- Structural link between the elbow and wrist brackets of a light robot arm.
- Elbow and wrist axes are parallel and 190 mm apart. The elbow bracket's end face is 51 mm from the elbow axis; the wrist bracket's is 64 mm from the wrist axis.
- Each bracket has two holes for M5, 20 mm apart on a line parallel to the joint axes, centred on the arm.
- A cover slips over the link and is held by two M4 screws on its front face, 20 mm apart and 49 mm from the elbow end. Their place must be adjustable along the arm.
- Room inside the cover: 66 by 54 mm, shared with two thin leads behind the link.
- Load: 13 N m peak bending about the joint axes.
- Quantity: 1 a year.

The gap between the brackets is 190 − 51 − 64 = 75 mm, and that is the length. A tube would need welded or plugged ends to take screws. A 20 by 40 slotted profile already has two cores 20 mm apart, which match the brackets, so the work is two saw cuts and four M5 threads, 14 mm deep.

The 40 mm side lies across the arm, in line with the screws. The 20 mm depth then takes the bending: each end pivots on an edge 10 mm from the screw line, so 13 N m pulls each screw with 13 / (2 × 0.010) = 650 N, which an M5 bears easily. The slots in the front face hold the cover's nuts and let them slide to their place. The slim section leaves room for the leads behind it. The surface stays bare under the cover.

The model, in CadQuery:

```python
"""Forearm bar, drawn from the middle of its wrist end: z points to the elbow, and y lies along the joint axes."""

import cadquery as cq

SIDES = (-1, 1)
CELL, CORE, END_THREAD = 20, 4.2, 14  # 20 series slotted profile, cores tapped M5
GROOVE = [(3.1, 0), (3.1, 1.8), (5.5, 1.8), (5.5, 3.4), (2.8, 6.1)]  # half width and depth
FORE_L = 190
ELBOW_WEB = 51
CLAMP_WEB = 64

nx = 1
ny = 2
length = FORE_L - ELBOW_WEB - CLAMP_WEB

arm = [(6.1, 2.8), (2.7, 6.2), (2.7, 8.2), (-2.7, 8.2), (-2.7, 6.2), (-6.1, 2.8)]
void = [(s * v, -s * u) for s in SIDES for u, v in arm]
cores = [(0, -CELL / 2), (0, CELL / 2)]

bar = (
    cq.Workplane("XY")
    .box(nx * CELL, ny * CELL, length, centered=(True, True, False))
    .edges("|Z")
    .chamfer(1)
)

# One groove opens on each short side, two on each long side
groove = (
    cq.Workplane("XY")
    .polyline([(-u, v) for u, v in GROOVE] + [(u, v) for u, v in GROOVE[::-1]])
    .close()
    .extrude(length)
)
for x, y, turn in (
    (0, -CELL, 0),
    (CELL / 2, -CELL / 2, 90),
    (CELL / 2, CELL / 2, 90),
    (0, CELL, 180),
    (-CELL / 2, CELL / 2, 270),
    (-CELL / 2, -CELL / 2, 270),
):
    bar = bar.cut(groove.rotate((0, 0, 0), (0, 0, 1), turn).translate((x, y, 0)))

bar = bar.cut(cq.Workplane("XY").polyline(void).close().extrude(length))

# Cores right through, opened out for the threads at both ends
bar = bar.faces(">Z").workplane(origin=(0, 0, length)).pushPoints(cores).hole(CORE)
for end in ("<Z", ">Z"):
    bar = bar.faces(end).workplane(origin=(0, 0, 0)).pushPoints(cores).hole(5, END_THREAD)

result = bar
```
